A drone's camera gimbal floats on four rubber balls. This fixed part carries the balls, the gimbal's circuit board and the stops for panning. Positions are from the pan axis, sideways and then fore (−) or aft (+), in mm.

- Four M3 posts to the airframe above: ±13, ±27.
- Balls: ±30, ±29. Their necks button into 7 mm holes in 1.5 mm plate.
- The pan motor, 29 mm across, hangs through on the axis and may sway 1.5 mm.
- A finger turning with the motor passes through, 11 mm wide and 15.5 to 20.5 aft of the axis. It must meet flat stops at 95° either way.
- Circuit board below, on M3 standoffs at ±22, +44 and +82. A tall capacitor at its middle needs an opening of 35 × 20.
- The floating load is at most 350 g; the motor can press the stop with 0.06 N m.
- 500 a year, outdoors.

All of these interfaces can lie in one plane, so one laser-cut plate holds them in register: 6061-T6, 1.52 mm thick, which suits the balls' necks.

A 36 mm hole gives the pan motor 3.5 mm all round. Behind it a relief of 23 mm radius lets the finger swing; the finger's corners run at 21.2 mm. The relief's ends are cut parallel to the finger's flanks at 95°, so it lands on a face and not on a corner. At about 19 mm radius, 0.06 N m presses with 3.2 N.

The relief leaves only 3 mm of plate at each side. Little load crosses there, since each ball sits 17 mm from its own post.

Ears carry the balls, and the plate narrows between them. A tail 54 mm wide runs back to carry the board, with a 40 × 24 mm window for the capacitor.

The model, in CadQuery:

```python
"""Lower damper plate. The yaw (pan) axis stands at x = 0, y = -181; +y is aft, and the underside lies on z = 0."""

import cadquery as cq

PLATE = 1.52
M3_HOLE = 3.4
YAW_Y = -181
GIMBAL_POST_AT = (13, 27)
DAMPER_AT = (30, 29)
DAMPER_HOLE = 7
DAMPER_EAR = 17
GM_D = 29
YAW_NECK_W = 11
YAW_STOP = 95
FINGER_RELIEF = 23
GIMBAL_BOARD_Y = -118
GIMBAL_BOARD_PITCH = (44, 38)
SIDES = (1, -1)


def at(place, x=0, y=0, z=0):
    """Where a point of a placed piece lies."""
    return (place * cq.Location((x, y, z))).toTuple()[0]


def both(points):
    return [(side * x, y) for x, y in points for side in SIDES]


def corners(width, length, y=0):
    return both([(width / 2, y - length / 2), (width / 2, y + length / 2)])


def symmetric(half):
    """A closed outline from the corners of its right half."""
    return half + [(-x, y) for x, y in reversed(half)]


def rounded(points, radius):
    return cq.Workplane("XY").polyline(points).close().extrude(PLATE).edges("|Z").fillet(radius)


GIMBAL_POST_SPOTS = corners(2 * GIMBAL_POST_AT[0], 2 * GIMBAL_POST_AT[1], YAW_Y)
DAMPER_SPOTS = corners(2 * DAMPER_AT[0], 2 * DAMPER_AT[1], YAW_Y)
GIMBAL_BOARD_SPOTS = corners(*GIMBAL_BOARD_PITCH, GIMBAL_BOARD_Y)


def damper_outline(tail):
    """An ear round each damper; tail: the corners of the right half behind the rear ears."""
    x, y, ear = DAMPER_AT[0], DAMPER_AT[1], DAMPER_EAR / 2
    half = [(x + ear, -y - ear), (x + ear, -y + ear), (x - 4, -y + ear + 7), (x - 4, y - ear - 7), (x + ear, y - ear), (x + ear, y + ear), *tail]
    return (
        rounded(symmetric(half), 5)
        .translate((0, YAW_Y, 0))
        .pushPoints(DAMPER_SPOTS)
        .circle(DAMPER_HOLE / 2)
        .cutThruAll()
    )


def finger_relief():
    """About the yaw axis; each end lies flat against a flank of the yaw arm's finger."""
    turn = cq.Location((0, 0, 0), (0, 0, 1), -YAW_STOP)
    flank = [at(turn, YAW_NECK_W / 2, reach)[:2] for reach in (YAW_NECK_W, 2 * FINGER_RELIEF)]
    return (
        cq.Workplane("XY")
        .polyline(symmetric([*flank, (2 * FINGER_RELIEF, 2 * FINGER_RELIEF)]))
        .close()
        .extrude(PLATE)
        .intersect(cq.Workplane("XY").circle(FINGER_RELIEF).extrude(PLATE))
    )


x, y = GIMBAL_BOARD_SPOTS[2]
plate = (
    damper_outline([(x + 5, DAMPER_AT[1] + DAMPER_EAR / 2 + 3), (x + 5, y + 5 - YAW_Y)])
    .pushPoints(GIMBAL_POST_SPOTS + GIMBAL_BOARD_SPOTS)
    .circle(M3_HOLE / 2)
    .cutThruAll()
    .pushPoints([(0, YAW_Y)])
    .circle((GM_D + 7) / 2)  # the yaw motor hangs through it
    .cutThruAll()
    .cut(finger_relief().translate((0, YAW_Y, 0)))
    .cut(rounded(corners(40, 24)[::2] + corners(40, 24)[::-2], 5).translate((0, GIMBAL_BOARD_Y, 0)))  # room for the board's capacitor
)

result = plate
```
